- Datum: the axis of a switch lever, where it leaves the flat steel side wall of an outdoor box.
- Lever: a bar 18.6 mm wide, lying 2.8 to 5.8 mm off the wall. It points forward and turns from 38 degrees below level (OFF) to 30 degrees above (ON).
- Job: stop the lever at both ends, and let a padlock hold it in OFF.
- Lever's lock hole: 9.5 mm, on the bar's middle line, 61.5 mm from the axis. The shackle is up to 8 mm. Stay within 10 mm of the hole's centre; beyond that the lever bends outward.
- Load: 70 N on the handle, 87 mm from the axis, in either direction.
- Room: the shaft's head reaches 6 mm ahead of the axis; the box cover's flange starts 25.5 mm ahead, on the wall.
- Rain; 100,000 a year.

One folded strip can do both jobs: a bridge over the lever, whose two legs are the stops. It is 14 mm wide and sits 9 to 23 mm ahead of the axis, between shaft head and cover flange.

The legs' inner faces are 29.8 mm below and 24.0 mm above the axis, where the bar's edges arrive at −38 and +30 degrees. The upper leg is hit nearest the axis: 6.1 Nm / 32 mm = 190 N. Taken as a cantilever 4.3 mm high, a 2 mm leg sees about 90 MPa, which mild steel stands. So it is 2 mm galvanised DX51D, stamped and folded in a progressive die.

The bridge clears the lever by 1.6 mm. An arm runs from it to an eye of 17 mm diameter round a 9.5 mm hole, which meets the lever's hole only in OFF. The 14 mm feet give room for spot welds; paint follows.

The model, in FreeCAD:

```python
"""Lever guard.

The lever's axis leaves the wall at (AXIS_X, HALF, AXIS_Z), not at the origin; x points forward, y away from the wall, z up.
"""

from math import cos, radians, tan

import FreeCAD as App
import Part
from FreeCAD import Vector

HALF = 87
AXIS_X, AXIS_Z, THROW = 46, 118, 68
LEVER_Y = 92.8
LEVER_HALF = 9.3
LOCK_R, LOCK_A, LOCK_D = 61.5, -38, 9.5
GUARD_T, GUARD_R, GUARD_X, GUARD_FOOT, EYE_R = 2, 1.6, (55, 69), 14, 8.5


def guard_leg(angle, side):
    """The height at which the lever's edge meets the guard's front edge."""
    return AXIS_Z + (GUARD_X[1] - AXIS_X) * tan(radians(angle)) + side * LEVER_HALF / cos(radians(angle))


low, high = guard_leg(LOCK_A, -1) - GUARD_T / 2, guard_leg(LOCK_A + THROW, 1) + GUARD_T / 2
foot, bridge = HALF + GUARD_T / 2, LEVER_Y + GUARD_R + GUARD_T / 2
h = GUARD_T / 2


def is_bend(edge):
    """True for the edges at the folds, not those at the ends of the feet."""
    return edge.BoundBox.XLength > 1 and low - GUARD_T < edge.CenterOfMass.z < high + GUARD_T


def is_inside(edge):
    """True for the edges on the inside of a fold."""
    return foot < edge.CenterOfMass.y < bridge


# folded strip
profile = [
    (foot - h, low - GUARD_FOOT),
    (foot - h, low + h),
    (bridge - h, low + h),
    (bridge - h, high - h),
    (foot - h, high - h),
    (foot - h, high + GUARD_FOOT),
    (foot + h, high + GUARD_FOOT),
    (foot + h, high + h),
    (bridge + h, high + h),
    (bridge + h, low - h),
    (foot + h, low - h),
    (foot + h, low - GUARD_FOOT),
]
wire = Part.makePolygon([Vector(GUARD_X[0], y, z) for y, z in profile + profile[:1]])
guard = Part.Face(wire).extrude(Vector(GUARD_X[1] - GUARD_X[0], 0, 0))
guard = guard.makeFillet(GUARD_R, [e for e in guard.Edges if is_bend(e) and is_inside(e)])
guard = guard.makeFillet(GUARD_R + GUARD_T, [e for e in guard.Edges if is_bend(e) and not is_inside(e)])

# arm with the lock's eye
outline = [(LOCK_R - 40, 3 - EYE_R), (LOCK_R, -EYE_R), (LOCK_R, EYE_R), (LOCK_R - 40, EYE_R)]
wire = Part.makePolygon([Vector(x, -h, z) for x, z in outline + outline[:1]])
eye = Part.Face(wire).extrude(Vector(0, GUARD_T, 0))
eye = eye.fuse(Part.makeCylinder(EYE_R, GUARD_T, Vector(LOCK_R, -h, 0), Vector(0, 1, 0)))
eye = eye.cut(Part.makeCylinder(LOCK_D / 2, 2 * GUARD_T, Vector(LOCK_R, -GUARD_T, 0), Vector(0, 1, 0)))
eye.rotate(Vector(0, 0, 0), Vector(0, -1, 0), LOCK_A)
eye.translate(Vector(AXIS_X, bridge, AXIS_Z))

result = guard.fuse(eye).removeSplitter()
Part.show(result)
```
